A payload module hangs under a quadcopter between two sheet walls whose inner faces are 58 mm apart. One piece has to join the walls and bear the module, whose underside is a half-round of 25 mm radius. In mm, with y aft and z up from the ground, 3 mm rivets hold it to each wall at y = −27, z = 30 and 40, and the module should rest on it around y = −62. It may not reach below the ground line at z = 0. At full throttle the module presses down with 87 N; a drifting landing adds 150 N sideways at another time. Dry outdoor use, 10,000 a year.

The band is a sling that must also keep the walls square to each other. A strip of 2 mm 5052-H32, blanked and then rolled up on both sides, does both in one piece.

It is 58 mm wide outside and 54 inside. The bends have a 24 mm outer radius, close to the module's round underside, with a short flat between them that lies on the ground line.

The rivets are further aft than the place to be supported, so the band sweeps forward as it goes down. It is 20 mm wide at the walls and 15 mm at the bottom, from y = −70 to −55.

Taken as a simple beam with all 87 N in the middle, the bottom sees 87 × 56 / 4 / 10 = 122 MPa, under the yield of 193. The forward offset twists each end: 43.5 N × 35.5 mm / 10 mm puts about 154 N on each rivet, or 22 MPa in shear. Hence two rivets a side. The sideways 150 N is to be tested.

The model, in build123d:

```python
"""Cradle band."""

import math
from build123d import *

CRADLE_W = 62
CRADLE_T = 2
CRADLE_CORNER = 3
BAND_R, BAND_TOP, BAND_FRONT, BAND_REAR = 24, 46, (-37, -70), (-17, -55)  # its edges at the walls and at the bottom
RIVET_Y, RIVET_Z, RIVET_HOLE = (BAND_FRONT[0] + BAND_REAR[0]) / 2, (30, 40), 3.1


def rounded(corners):
    """A face through (x, y, radius) corners."""
    points, edges, ends = [Vector(c[0], c[1]) for c in corners], [], []
    for k, p in enumerate(points):
        a, b, r = (points[k - 1] - p).normalized(), (points[(k + 1) % len(points)] - p).normalized(), corners[k][2]
        half = math.radians(a.get_angle(b)) / 2
        ends.append((p + a * r / math.tan(half), p + (a + b).normalized() * (r / math.sin(half) - r), p + b * r / math.tan(half)) if r else (p, p, p))
    for k, (start, middle, end) in enumerate(ends):
        edges.append(Edge.make_line(ends[k - 1][2], start))
        if corners[k][2]:
            edges.append(Edge.make_three_point_arc(start, middle, end))
    face = Face(Wire(edges))
    return face if face.normal_at().Z > 0 else -face


def slab(width, front, back, z, radius=0):
    """A level outline, centred across the craft."""
    return Pos(0, 0, z) * rounded(both_sides([(width / 2, front, radius), (width / 2, back, radius)]))


def quarter_bend(outer, thick, side):
    """A sheet's section round a bend about y: from +x up (Align.MIN) or down (Align.MAX)."""
    with BuildSketch(Plane.XZ) as sketch:
        Circle(outer)
        Circle(outer - thick, mode=Mode.SUBTRACT)
        Rectangle(outer, outer, align=(Align.MIN, side), mode=Mode.INTERSECT)
    return sketch.sketch


def both_sides(half):
    return half + [(-x, y, r) for x, y, r in reversed(half) if x]


def band_edges(angle):
    """The band's front and rear edge, so many degrees down its curve: it sweeps forward under the module."""
    cos = math.cos(math.radians(angle))
    return [low + (high - low) * cos ** power for (high, low), power in ((BAND_FRONT, 4), (BAND_REAR, 2))]


half, floor = CRADLE_W / 2 - CRADLE_T, (BAND_FRONT[1], BAND_REAR[1])
centre = Pos(half - BAND_R, 0, BAND_R)
across = lambda angle: centre * Rot(0, angle, 0) * Pos(BAND_R - CRADLE_T / 2) * slab(2 * CRADLE_T, *band_edges(angle), 0)
with BuildPart() as part:
    extrude(Pos(0, floor[0] - 1) * centre * quarter_bend(BAND_R, CRADLE_T, Align.MAX), BAND_REAR[0] - floor[0] + 2, dir=(0, 1, 0))
    loft([across(angle) for angle in range(-20, 111, 10)], mode=Mode.INTERSECT)
    with BuildSketch(Plane.YZ.offset(half)):
        add(rounded([(BAND_FRONT[0], BAND_R, 0), (BAND_REAR[0], BAND_R, 0), (BAND_REAR[0], BAND_TOP, CRADLE_CORNER), (BAND_FRONT[0], BAND_TOP, CRADLE_CORNER)]))
        with Locations([(RIVET_Y, z) for z in RIVET_Z]):
            Circle(RIVET_HOLE / 2, mode=Mode.SUBTRACT)
    extrude(amount=-CRADLE_T)
    extrude(slab(2 * (half - BAND_R), *floor, 0), CRADLE_T)
    mirror(about=Plane.YZ)

result = part.part
```
